Inside a toy robot's pelvis, one part must carry both legs and both rear struts. Datum: the hip axis, at the robot's middle.

- Four steel pins, two on the hip axis and two 22 mm behind it, are pressed in from the sides. Each is 5 mm thick, steps down to 4.4 mm at 17.8 mm from the middle, and ends at 7.2.
- The legs' hubs begin 21.9 mm from the middle, the struts' eyes 31.
- Worst loads: 100 N on a hip pin at 36 mm from the middle, or 126 N on a strut's pin at 39.
- A rocker, 4.4 mm thick with a 6.25 mm hole, turns about an upright axis above the hips. Its underside is 19.8 mm up. A rib of the front cover, 24.6 mm up and from 3.3 mm ahead of that axis, keeps it down.
- The pelvis covers leave a pocket from 12.1 mm ahead to 28.7 behind, 9.1 below to 15.1 above, and 12.3 to each side. It is open toward the pins and the rocker.
- 100,000 frames a year.

The pins hang far out, so the frame has to grip them at two places well apart. Each bore has two tight lands, 2.8 mm long, centred 9.2 and 19.1 mm from the middle. The step in the pin lets it slide freely until both lands bite together.

The strut's 126 N puts 126 x (39 - 9.2) / 9.9 = 380 N on the outer land, or 27 MPa on 5 x 2.8 mm. The same force bends the hub where the ribs end, 11 mm from the middle: 380 x (19.1 - 11) = 3080 N mm on a tube 10.4 mm outside and 4.6 inside, with a section modulus of 105 mm3, makes 29 MPa, and more at the sharp corner there. ABS yields near 40, so both spots must be tested, the hub's corner first.

The body fills the pocket with 0.1 mm to spare at front, back, top and bottom in its middle plane; draft makes this 0.3 at its open sides. It has a 1.8 mm web in its middle plane, walls round it that thin from 2 mm to 1.6 at the rim, and ribs through the hubs. It opens to both sides and leaves a two-plate mould freely. The hubs end 0.2 mm short of legs and struts.

A 6 mm post on a tapered shoulder, in the parting plane, carries the rocker.

The part in CadQuery (millimetres):

```python
"""Hip frame. Origin on the hip axis, at the robot's middle; X points backward, Y up and Z along the pins, to the robot's left."""

from math import radians, tan
import cadquery as cq

DRAFT = 1.0
PIN_DRAFT = 0.6  # ribs
PLAY = 0.2  # between moulded pieces that move
GAP = 0.1  # under the rocker
LEAD_IN = 0.3  # chamfer at the mouth of a bore


def outline(z, inset):
    """The edges of the frame's outline at height z, moved inward by inset."""
    x0, x1, y0, y1, r = FRAME_OUTLINE
    r = max(r - inset, 0.15)
    d = inset + r
    centres = [(x0 + d, y0 + d), (x1 - d, y0 + d), (x1 - d, y1 - d), (x0 + d, y1 - d)]
    arcs = []
    for (x, y), start in zip(centres, (180, 270, 0, 90)):
        arcs.append(cq.Edge.makeCircle(r, cq.Vector(x, y, z), cq.Vector(0, 0, 1), start, start + 90))
    edges = []
    for arc, following in zip(arcs, arcs[1:] + arcs[:1]):
        edges += [arc, cq.Edge.makeLine(arc.endPoint(), following.startPoint())]
    return edges


def lofted(low, high):
    """A solid ruled from outline to outline, with true planes where it has them."""
    faces = [cq.Face.makeFromWires(cq.Wire.assembleEdges(edges)) for edges in (low, high)]
    for a, b in zip(low, high):
        if a.geomType() == "LINE":
            corners = [a.startPoint(), a.endPoint(), b.endPoint(), b.startPoint()]
            faces.append(cq.Face.makeFromWires(cq.Wire.makePolygon(corners, close=True)))
        else:
            faces.append(cq.Face.makeRuledSurface(a, b))
    return cq.Solid.makeSolid(cq.Shell.makeShell(faces))


def rib(centre, length, along_x, height, width=1.1):
    """A rib rising from Z = 0, that wide at its free edge and thicker toward its root."""
    spread = 2 * height * tan(radians(PIN_DRAFT))
    size = (length + spread, width + spread) if along_x else (width + spread, length + spread)
    return cq.Workplane("XY").center(*centre).rect(*size).extrude(height, taper=PIN_DRAFT)


def post(at, d, z0, z1):
    """A round boss from z0 up to z1, d across at its top and wider toward its root."""
    high = z1 - z0
    root = d / 2 + high * tan(radians(DRAFT))
    return cq.Workplane(obj=cq.Solid.makeCone(root, d / 2, high, cq.Vector(at[0], at[1], z0)))


def lathe(corners, at=(0, 0)):
    """The profile of corners (r, z), revolved about Z."""
    turned = cq.Workplane("XZ").polyline(corners).close().revolve(360, (0, 0, 0), (0, 1, 0))
    return turned.translate((at[0], at[1], 0))


STRUT_BACK = 22
LEG_Y, FOOT_Y = 36, 39
HORN = 22
HIP_BOSS = 13.8  # the leg's hub reaches 0.3 further than this from LEG_Y toward the frame
HIP_PIN = 5
HIP_PIN_SEAT = 5
HIP_PIN_LENGTH = 34
HIP_PIN_TIP, HIP_PIN_STEP = 4.4, 23.4  # the frame grips the pin on two lands, at its tip and above its step
HIP_PIN_Y = LEG_Y + HIP_PIN_SEAT + PLAY  # the underside of its head
STRUT_EYE = 8
FRAME_OUTLINE, FRAME_HALF = (-12, 28.6, -9, 15, 2), 12
ROCKER_T = 4.4
ROCKER_POST = 6
FRAME_HUB = HIP_PIN + 5
ROCKER_Z = HORN - ROCKER_T / 2


def make_hip_frame():
    hub, shoulder = LEG_Y - HIP_BOSS - 0.3 - PLAY, FOOT_Y - STRUT_EYE - PLAY
    rear = (STRUT_BACK, 0)
    x0, x1, y0, y1, corner = FRAME_OUTLINE
    section = cq.Sketch().rect(x1 - x0, y1 - y0).vertices().fillet(corner)
    frame = (
        cq.Workplane("XY", origin=((x0 + x1) / 2, (y0 + y1) / 2, 0))
        .placeSketch(section)
        .extrude(FRAME_HALF, taper=DRAFT)
    )
    floor, rim = 0.9, FRAME_HALF + 1
    cavity = lofted(outline(floor, 2), outline(rim, 2 - (rim - floor) * tan(radians(DRAFT))))
    frame = frame.cut(cq.Workplane(obj=cavity))

    for p in ((0, 0), rear):
        frame = frame.union(post(p, FRAME_HUB, 0, hub))
    frame = frame.union(post(rear, FRAME_HUB - 1, hub - 1, shoulder))
    for x in (0, STRUT_BACK):
        frame = frame.union(rib((x, 3), 22, False, FRAME_HALF - 1))
    frame = frame.union(rib((8, 0), 38, True, FRAME_HALF - 1.5))

    tip, step = (HIP_PIN_Y - length for length in (HIP_PIN_LENGTH, HIP_PIN_STEP))
    deep, mouth = HIP_PIN_TIP / 2, HIP_PIN / 2
    seat = [
        (deep - 0.2, 0),
        (deep - 0.04, tip + 0.6),
        (deep - 0.01, tip + 3.4),
        (deep + 0.1, tip + 3.6),
        (deep + 0.2, step - 0.3),
        (mouth - 0.04, step - 0.1),
        (mouth - 0.01, step + 2.7),
    ]
    frame = frame.cut(lathe([(0, 0), *seat, (mouth + 0.5, hub), (0, hub)]))
    rear_mouth = [
        (mouth + 0.1, step + 3),
        (mouth + 0.2, shoulder - LEAD_IN),
        (mouth + 0.2 + LEAD_IN, shoulder),
        (0, shoulder),
    ]
    frame = frame.cut(lathe([(0, 0), *seat, *rear_mouth], rear))

    # the rocker's shoulder
    ledge = ROCKER_Z - GAP
    frame = frame.union(
        cq.Workplane("XY")
        .polyline([(8, 13.5), (5.4, ledge), (-5.4, ledge), (-8, 13.5)])
        .close()
        .extrude(1.7, taper=DRAFT)
    )
    frame = frame.union(frame.mirror("XY"))

    r, top = ROCKER_POST / 2, ROCKER_Z + ROCKER_T
    rocker_post = (
        cq.Workplane("XY")
        .polyline([(0, 14), (r, 14.1), (r, top + 0.2), (r - 0.4, top + 0.6), (0, top + 0.7)])
        .close()
        .revolve(360, (0, 0, 0), (0, 1, 0))
    )
    return frame.union(rocker_post)


result = make_hip_frame()
```
